The edge of a treatment couch's deck rests on a thin upright beam. Inboard of it lies a strong spar. This part joins the two at two places on each side.

Datum: the couch's centre line (y) and the top of its frame (z = 0).

- The spar's outer face is at y = 225, 60 mm high from z = 0. On one side of the couch, the lowest 20 mm of that face belongs to a steel rack under the spar, flush with it.
- The beam's inner face is at y = 262. The beam is 12 mm thick and 70 mm high.
- The deck's underside is at z = 70.
- M6 screws at z = 28 and 52 come in through the beam and end in the spar.
- Worst load: a 186 kg person sits on the front corner and puts 3.9 kN on the foremost joint, downward at the beam.
- 400 a year.

The joint has to carry a downward load across a 37 mm gap, and keep beam and spar parallel. A solid block does both. It is cut from 20 mm 6061 plate, 37 mm long and 70 mm high, so the deck rests on it too.

Two M6 screws run right through the block and clamp beam, rib and spar together. The block needs only plain 6.6 mm holes, with 6.7 mm of metal on either side.

The load acts 43 mm from the spar: 3.9 kN × 43 mm = 168 N m. The block tips about its lower edge, so the upper screw takes 168 × 52 / (28² + 52²) = 2.5 kN, well under an M6's preload. If the joint slips, the screws see 3.9 kN / 40 mm² = 97 MPa in shear.

The block is symmetrical end to end, so one part, turned half round, fits both sides. It has only one way up: the holes lie 28 mm from its bottom and 18 mm from its top.

The model, in OpenSCAD:

```openscad
// Top rib.
// Between a spar and its beam, on the +y side. The frame's top, z = 0 in the brief, is at z = 592 here.

$fn = 96;
eps = 1;

CLEARANCE = 6.6;  // M6

CHANNEL_HEIGHT = [540, 592];
SPAR_Y = [180, 225];
TOP_Z = [662, 682];
BEAM_Y = [262, 274];
TOP_RIB_THICK = 20;
RIB_SCREWS_Z = [620, 644];

// A box between three pairs of limits.
module block(xs, ys, zs) {
    translate([xs[0], ys[0], zs[0]])
        cube([xs[1] - xs[0], ys[1] - ys[0], zs[1] - zs[0]]);
}

// Clearance holes for the screws, along y.
module clear(ys) {
    for (z = RIB_SCREWS_Z)
        translate([0, ys[0] - eps, z])
            rotate([-90, 0, 0])
                cylinder(d = CLEARANCE, h = ys[1] - ys[0] + 2 * eps);
}

module top_rib() {
    rib_y = [SPAR_Y[1], BEAM_Y[0]];
    difference() {
        block([-TOP_RIB_THICK / 2, TOP_RIB_THICK / 2], rib_y, [CHANNEL_HEIGHT[1], TOP_Z[0]]);
        clear(rib_y);
    }
}

top_rib();
```
